This plate closes the front of the gear set in a hydraulic orbital motor and collects the leakage oil. Depths run from its front face; angles are seen from the shaft end.

- Rear face: a steel star and rollers slide on it, with oil at up to 250 bar. The star's edge comes within 21.3 mm of the axis. An 85 x 2 O-ring seals this joint.
- Front face: flat beyond 75 mm diameter, for the bearing housing's O-ring.
- The 40 mm output shaft ends 5 mm deep, with a 49.5 mm circlip turning beside it. Its end runs on a seal ring, 39.5 mm outside and 33.5 inside, which needs a seat 2.5 mm deep, 1 mm beyond the shaft.
- A 32 mm splined head passes through at assembly.
- Four M10 bolts on a 104 mm circle at 45°; two 5 mm dowels at radius 49, at 56° and 146°.
- Leakage arrives from the bearings in front. It leaves by a G1/4 port at -90° with 13 mm of full thread, or through 5 mm holes in the stator at radius 38, at -110° and -70°.
- 10,000 a year.

The drain thread sets the thickness. G1/4 is 13.2 mm across, so a 20 mm plate leaves 3.4 mm of iron on either side of it, and 1.9 mm under the O-ring groove. A flat pad, 52.5 mm from the axis, gives the plug its seat.

I cast the plate in ductile iron with 1° of draft and leave the sides raw. The faces are ground, then nitrided and lapped, since hard steel slides on the rear one.

The 33 mm bore lets the 32 mm head through and still leaves the star a sealing land of at least 4.7 mm. In front, a 56 mm recess, 6 mm deep, clears the circlip and leaves 1 mm under the shaft's end. The seal's seat goes 2.5 mm deeper.

A curved gallery, 13 mm deep, joins this recess to the drain port and to the two 5 mm leakage holes. Nicks run from those holes to the O-ring groove, so pressure can't build up in the joint and push the sections apart.

The model, in CadQuery:

```python
"""Wear plate. z = 0 is its rear face; the brief's depths run down from the front face, at z = 20."""

import math
import cadquery as cq

WEAR_T = 20
BODY, LUG_R, DRAFT = 103, 12, 1
BOLT_CIRCLE = 104
BOLT_HOLE = 10.5
BOLT_XY = BOLT_CIRCLE / 2 * math.sqrt(0.5)
BOLTS = [(x * BOLT_XY, y * BOLT_XY) for x, y in ((1, 1), (-1, 1), (-1, -1), (1, -1))]
SECTION_RING = 85
GROOVE_W = 2.7
GROOVE_H = 1.5
DOWEL_D = 5
DOWEL_R = 49
DOWEL_ANGLES = (56, 146)
SLIP = 0.03
TAP_LEAD, TAP_ROOM = 2.5, 1.75  # pitches: the tap goes past the full thread, and the drill past the tap
SHAFT_IN = 5
SHAFT_GAP = 1
DRAIN_PAD = 52.5
DRAIN_PAD_W = 25
DRAIN_D = 13.157
DRAIN_PITCH = 1.337
DRAIN_TAP = 13
WEAR_BORE = 33
FACE_SEAL_D = 39.5
FACE_SEAL_SEAT = 2.5
RECESS_D, RECESS_H = 56, SHAFT_IN + SHAFT_GAP
GALLERY_R, GALLERY_W, GALLERY_H, LEAK_R, LEAK_D = 32, 9.6, 13, 38, 5  # case oil on its way to the drain port and the leakage holes
LEAK_ANGLES = (-110, -70)  # as the leakage holes in the stator
NICK_R = (LEAK_R, SECTION_RING / 2)
NICK_W = 2.5


def polar(r, angle):
    return r * math.cos(math.radians(angle)), r * math.sin(math.radians(angle))


def turned(*points):
    """A solid of revolution from (diameter, z) corners."""
    profile = cq.Workplane("XZ").polyline([(d / 2, z) for d, z in points]).close()
    return profile.revolve(360, (0, 0, 0), (0, 1, 0))


def drilled(d, depth):
    """A blind hole down from z = 0, with the point of a 140 degree drill."""
    return turned((0, 0), (0, -depth - d / 2 * math.tan(math.radians(20))), (d, -depth), (d, 0))


def tap_depths(full, pitch):
    """How deep tap and drill go for this length of full thread."""
    return full + TAP_LEAD * pitch, full + (TAP_LEAD + TAP_ROOM) * pitch


def tapped(d, pitch, full):
    core, (depth, deep) = round(d - pitch, 1), tap_depths(full, pitch)
    return turned((0, 0), (0, -deep - core / 2 * math.tan(math.radians(20))), (core, -deep), (core, -depth), (d, -depth), (d, 0))


def section():
    """The body's outline: four lugs, joined by bulging arcs that touch them."""
    flat = BODY / 2 - LUG_R
    back = (2 * BOLT_XY**2 - flat**2) / (2 * (flat - BOLT_XY))  # from the axis to an arc's centre
    reach = math.hypot(BOLT_XY, BOLT_XY + back)
    x = BOLT_XY + LUG_R * BOLT_XY / reach
    y = BOLT_XY + LUG_R * (BOLT_XY + back) / reach
    corner = BOLT_XY + LUG_R * math.sqrt(0.5)
    return (
        cq.Workplane("XY")
        .moveTo(y, x)
        .threePointArc((corner, corner), (x, y))
        .threePointArc((0, BODY / 2), (-x, y))
        .threePointArc((-corner, corner), (-y, x))
        .threePointArc((-BODY / 2, 0), (-y, -x))
        .threePointArc((-corner, -corner), (-x, -y))
        .threePointArc((0, -BODY / 2), (x, -y))
        .threePointArc((corner, -corner), (y, -x))
        .threePointArc((BODY / 2, 0), (y, x))
        .close()
    )


def drafted(outline, height):
    """A cast prism that hangs from its parting plane."""
    return outline.extrude(height, taper=DRAFT).mirror("XY").translate((0, 0, height))


DOWELS = [polar(DOWEL_R, a) for a in DOWEL_ANGLES]
LEAKS = [polar(LEAK_R, a) for a in LEAK_ANGLES]

# the cast body with its drain pad, faced at the port
pad = drafted(cq.Workplane("XY").center(0, -DRAIN_PAD - 1 + 6 / 2).rect(DRAIN_PAD_W, 6), WEAR_T)
pad = pad.cut(cq.Workplane("XZ", origin=(0, -DRAIN_PAD, 0)).rect(2 * BODY, 2 * BODY).extrude(BODY))
part = drafted(section(), WEAR_T).union(pad)

# bore, bolt holes and dowel holes
part = part.cut(cq.Workplane("XY").circle(WEAR_BORE / 2).extrude(WEAR_T))
part = part.cut(cq.Workplane("XY").pushPoints(BOLTS).circle(BOLT_HOLE / 2).extrude(WEAR_T))
part = part.cut(cq.Workplane("XY").pushPoints(DOWELS).circle((DOWEL_D + SLIP) / 2).extrude(WEAR_T))

# the groove for the section's O-ring, in the rear face, and its nicks
groove = cq.Workplane("XY").circle(SECTION_RING / 2 + GROOVE_W).circle(SECTION_RING / 2).extrude(GROOVE_H)
nicks = (
    cq.Workplane("XY")
    .polarArray(sum(NICK_R) / 2, LEAK_ANGLES[0], LEAK_ANGLES[1] - LEAK_ANGLES[0], 2)
    .slot2D(NICK_R[1] - NICK_R[0] + NICK_W, NICK_W)
    .extrude(GROOVE_H)
)
part = part.cut(groove).cut(nicks)

# shaft recess and face seal seat
top = cq.Workplane("XY", origin=(0, 0, WEAR_T))
part = part.cut(top.circle(RECESS_D / 2).extrude(-RECESS_H))
part = part.cut(top.circle(FACE_SEAL_D / 2).extrude(-RECESS_H - FACE_SEAL_SEAT))

# oil gallery, an arc with round ends
start, end = LEAK_ANGLES
middle = (start + end) / 2
inner, outer = GALLERY_R - GALLERY_W / 2, GALLERY_R + GALLERY_W / 2
gallery = (
    cq.Workplane("XY", origin=(0, 0, WEAR_T))
    .moveTo(*polar(inner, start))
    .threePointArc(polar(inner, middle), polar(inner, end))
    .tangentArcPoint(polar(outer, end), relative=False)
    .threePointArc(polar(outer, middle), polar(outer, start))
    .tangentArcPoint(polar(inner, start), relative=False)
    .close()
    .extrude(-GALLERY_H)
)
part = part.cut(gallery)

# leak holes, drilled from the rear face
leak = drilled(LEAK_D, GALLERY_H).rotate((0, 0, 0), (1, 0, 0), 180)
for x, y in LEAKS:
    part = part.cut(leak.translate((x, y, 0)))

# drain port
drain = tapped(DRAIN_D, DRAIN_PITCH, DRAIN_TAP).rotate((0, 0, 0), (1, 0, 0), 90)
part = part.cut(drain.translate((0, -DRAIN_PAD, WEAR_T / 2)))

result = part
```
